This part holds an electric motor in the nose of an aircraft and lets cooling air in. Datum: the front edge of the nose tube, z forward, mm.

The tube is 34.5 outside and 32.7 inside. Four M3 screws come in radially at 45, 135, 225 and 315 degrees, 3.5 behind its edge. The motor is 28 across and hangs behind, its face at z −11. It has M3 threads 5 deep at (±8, 0) and (0, ±9.5), and a 4 shaft that runs through to the front. Propeller parts turn from z 2 forward; the spinner is 25 across, so air can only enter outside it.

The motor gives up to 0.35 N m and sheds some 50 W at full power. Air must reach its side vents and pass round its case. The motor has to come out forwards for repair. Rain and grit come in with the air. Annual need: 100.

Heat decides the material: aluminium 6061 leads the motor's losses into the tube, where nylon would soften. The part is round, so it is turned from bar, then drilled and slotted, and anodised against rain.

The body is 32.6 mm across, a sliding fit in the tube. A lip 1 mm thick stops on the tube's edge, so knocks from the front don't rest on the screws alone.

Four slots start at a radius of 13 mm, just outside the spinner, and break out through the rim. They leave about 210 mm² open. Between them stand four lugs, which take the radial M3 screws in threads 6 mm deep.

The last 4 mm narrow to a 24 mm seat, so the air spreads round the 28 mm case. The motor's screw heads are sunk 6 mm to stay clear of the propeller, and M3 × 10 screws then reach 4 mm into the motor. An 8 mm bore clears the shaft.

CAD program (CadQuery, mm):

```python
"""Firewall."""

import math

import cadquery as cq

FIREWALL_D, FIREWALL_T, FIREWALL_LIP, FIREWALL_LIP_D, FIREWALL_BORE = 32.6, 12, 1, 34.4, 8   # it leads the motor's heat into the tube
SEAT_D, RELIEF, NOSE_SCREW_Z = 24, 4, -3.5  # the motor's seat stands proud, so that air from the vents passes round its case
MOTOR_HOLES, MOTOR_HOLE_D, HEAD_D, HEAD_DEPTH = [(8, 0), (-8, 0), (0, 9.5), (0, -9.5)], 3.2, 6, 6   # the 16 x 19 pattern of 28 mm motors
VENT_R, VENT_WIDTH, VENT_ANGLE = 15.8, 5.6, 22   # four slots, open to the stream round the spinner, leave four lugs
LUG_TAP = (6, 2.5, 7.5)                     # depth of their M3 threads, core and its depth
FIREWALL_BACK = FIREWALL_LIP - FIREWALL_T
NOSE_SCREW_ANGLES = (45, 135, 225, 315)


def radial(angle, r, z):
    """A frame whose z points away from the nose's axis."""
    c, s = math.cos(math.radians(angle)), math.sin(math.radians(angle))
    return cq.Plane(origin=(r * c, r * s, z), xDir=(0, 0, -1), normal=(c, s, 0))


def arc_slot(r, width, angle):
    """The outline of a slot along an arc about the origin, from -angle to angle."""
    c, s = math.cos(math.radians(angle)), math.sin(math.radians(angle))
    inner, outer, w = r - width / 2, r + width / 2, width / 2
    return (
        cq.Workplane("XY", origin=(0, 0, FIREWALL_LIP))
        .moveTo(outer * c, -outer * s)
        .threePointArc((outer, 0), (outer * c, outer * s))
        .threePointArc((r * c - w * s, r * s + w * c), (inner * c, inner * s))
        .threePointArc((inner, 0), (inner * c, -inner * s))
        .threePointArc((r * c - w * s, -r * s - w * c), (outer * c, -outer * s))
        .close()
    )


firewall = (
    cq.Workplane("XZ")
    .polyline([
        (FIREWALL_BORE / 2, FIREWALL_BACK), (SEAT_D / 2, FIREWALL_BACK), (SEAT_D / 2, FIREWALL_BACK + RELIEF), (FIREWALL_D / 2 - 0.3, FIREWALL_BACK + RELIEF),
        (FIREWALL_D / 2, FIREWALL_BACK + RELIEF + 0.3), (FIREWALL_D / 2, 0), (FIREWALL_LIP_D / 2, 0), (FIREWALL_LIP_D / 2, FIREWALL_LIP),
        (FIREWALL_BORE / 2, FIREWALL_LIP),
    ])
    .close()
    .revolve(360, (0, 0, 0), (0, 1, 0))
    .faces(">Z").workplane(origin=(0, 0, FIREWALL_LIP))
    .pushPoints(MOTOR_HOLES)
    .cboreHole(MOTOR_HOLE_D, HEAD_D, HEAD_DEPTH)
)

vent = arc_slot(VENT_R, VENT_WIDTH, VENT_ANGLE).extrude(-FIREWALL_T)
for a in (0, 90, 180, 270):
    firewall = firewall.cut(vent.rotate((0, 0, 0), (0, 0, 1), a))

for a in NOSE_SCREW_ANGLES:
    seat = radial(a, FIREWALL_D / 2, NOSE_SCREW_Z)
    firewall = firewall.cut(cq.Workplane(seat).circle(1.5).extrude(-LUG_TAP[0]))
    firewall = firewall.cut(cq.Workplane(seat).circle(LUG_TAP[1] / 2).extrude(-LUG_TAP[2]))

result = firewall
```
